Where a motor's cable leaves its cover through a neck, water running down the neck must not reach the windings.

- The way is 20 wide and 13 high. Three sides belong to the cover. The fourth is the gasketed rim of the housing that the cover is screwed onto.
- Along the cable there is 6 of that rim to seal on.
- One cable, 6 in diameter, passes at mid-width, 4 above the rim.
- It is fitted with the cable in place, before cover and housing are joined.
- -15 °C, IP55. One per robot, 100 a year.

One side of the way closes only when the cover goes on, so the seal is a soft block that this last side squeezes. It is 21 wide for a way of 20 and 14.4 high for one of 13, so it presses on all four sides. At 3 thick it stands well within the 6 of rim.

The hole is 5.7 for a 6 mm cable and grips it by itself. It sits below the block's middle, to match the cable's place near the rim, and keeps 2 of rubber beneath it. A knife slit to the hole lets the block go round a cable that already has its plug.

Silicone stays soft enough in frost to follow the corners. The shape is a rectangle with a hole, cut by laser from 3 mm sheet.

CAD program (FreeCAD, mm):

```python
"""Neck seal. The origin is the middle of the way, and Y points down to the housing's gasketed rim, at Y = 6.5. The knife slit isn't drawn."""

import FreeCAD as App
import Part
from FreeCAD import Vector

OUTER = 35
BOSS_H = 17
NECK_WAY = 20
STATOR_L = 13
COVER_GASKET = (0.5, 0.4)
WALL = 3
NECK_HOLE_Y = 56
HEAVY = 6
SEAL_GRIP = 0.3

holes = [(0, BOSS_H + STATOR_L / 2 + OUTER - NECK_HOLE_Y, HEAVY)]
thickness = WALL

seal = Part.makeBox(
    NECK_WAY + 1,
    STATOR_L + COVER_GASKET[1] + 1,
    thickness,
    Vector(-NECK_WAY / 2 - 0.5, -STATOR_L / 2 - 0.5, 0),
)
for u, v, d in holes:
    seal = seal.cut(Part.makeCylinder((d - SEAL_GRIP) / 2, thickness, Vector(u, v, 0)))

result = seal
Part.show(result)
```
